- Joins a forklift's support leg to the side wall of its chassis; one on each side, 400 a year.
- Datum: truck centreline x = 0, drive axle side toward -y, floor z = 0.
- Wall: 8 mm steel plate, outer face at x = 400, from y = -28 to 480, lower edge at z = 30.
- Behind the wall: two 8 mm cross plates, welded to its inner face at y = 142 to 150 and 417 to 425, from z = 60 up.
- Leg: solid steel, inner face at x = 490, from z = 30 to 90. This face starts at y = 156 and runs toward +y.
- A hollow box above joins the same two pieces from z = 90 up, and ends at y = 446.
- Load: the leg's wheel pushes up with 8.3 kN at x = 540, y = 1,345. Assume that the box gives no help.
- Nothing may hang below z = 30. Indoor use, painted with the chassis.

The joint has to turn a long lever into forces that an 8 mm wall can take. About the joint's middle the wheel makes 8.3 kN × 1.04 m = 8.7 kN·m.

I fill the space with one solid S355 block, 90 wide, 60 high and 290 long. It runs from the start of the leg's inner face to the end of the box. If the force varies evenly along it, the moment becomes a couple of about 45 kN over two thirds of the length. Half the length would double that.

The wheel also stands 0.14 m outside the wall, which twists the joint with 8.3 kN × 0.14 m = 1.2 kN·m. Over 290 mm the wall alone would bend at some 390 MPa, past its yield. The two cross plates behind it have to take the twist, but they start at z = 60 and back only the block's upper 30 mm. Half each over that height is about 500 MPa, past yield as well. At the wall both plates must run down to z = 30; over the block's full 60 mm they then see about 125 MPa. The model below holds only the block, so it still lacks these extensions of the plates.

The 60 mm height matches the leg, so the block is flush with it above and below and nothing hangs lower. A folded box would save some weight but add seams just where the load turns. A block sawn from bar needs only square ends and four bevels, and it is welded to wall and leg.

The bevels make room for the welds. Where the block is flush with the leg, and with the wall's lower edge, there is no corner for a fillet. A bead over square seams would bite about 2 mm deep and see some 160 MPa at the leg, over an open root that repeated loads would crack. So the block has bevels of 12 mm at 45 degrees along both long edges at the leg and the lower long edge at the wall, welded up flush; the leg's two seams then see about 27 MPa. The upright edge where the leg's face starts has no corner either; it stays unwelded, as those two seams carry the leg without it. The upper long edge at the wall does have a corner, but I give it the same bevel and weld, so that one block fits both sides, either way up. The other corners take fillets.

The part in build123d (millimetres):

```python
"""Leg root, in its place on the right; the left one is the same block. z = 0 is its middle, 60 above the floor."""

import math
from build123d import *

HALF = 400
LEG_X = 540
LEG_W = 100
LEG_H = 60
LEG_ROOT = 225
RIGGER_END = 446
WELD_BEVEL = 12  # at 45 degrees, welded flush


def path(points, closed=False):
    """A wire through corners (x, y) or (x, y, radius)."""
    spots, runs = [Vector(*p[:2]) for p in points], []
    for k, p in enumerate(spots):
        if len(points[k]) < 3 or not points[k][2]:
            runs.append([p])
            continue
        a, b, r = (spots[k - 1] - p).normalized(), (spots[(k + 1) % len(spots)] - p).normalized(), points[k][2]
        half = math.acos(a.dot(b)) / 2
        runs.append([p + a * (r / math.tan(half)), p + (a + b).normalized() * (r / math.sin(half) - r), p + b * (r / math.tan(half))])
    edges = []
    for k, run in enumerate(runs):
        if len(run) == 3:
            edges.append(Edge.make_three_point_arc(*run))
        after = runs[(k + 1) % len(runs)][0]
        if (closed or k < len(runs) - 1) and (after - run[-1]).length > 1e-6:
            edges.append(Edge.make_line(run[-1], after))
    return Wire(edges)


def outline(points):
    """The sketch inside corners (x, y) or (x, y, radius)."""
    turn = sum(a[0] * b[1] - b[0] * a[1] for a, b in zip(points, [*points[1:], points[0]]))
    return Face(path(points if turn > 0 else points[::-1], closed=True))


def oblong(x0, x1, y0, y1, r=0):
    return outline([(x0, y0, r), (x1, y0, r), (x1, y1, r), (x0, y1, r)])


def block(x0, x1, y0, y1, z0, z1, r=0, mode=Mode.ADD):
    extrude(Pos(0, 0, z0) * oblong(x0, x1, y0, y1, r), z1 - z0, mode=mode)


with BuildPart() as root:
    block(HALF, LEG_X - LEG_W / 2, LEG_ROOT - 69, RIGGER_END, -LEG_H / 2, LEG_H / 2)
    chamfer(root.edges().filter_by(Axis.Y), WELD_BEVEL)  # all four long edges, so that it fits either way up

result = root.part
```
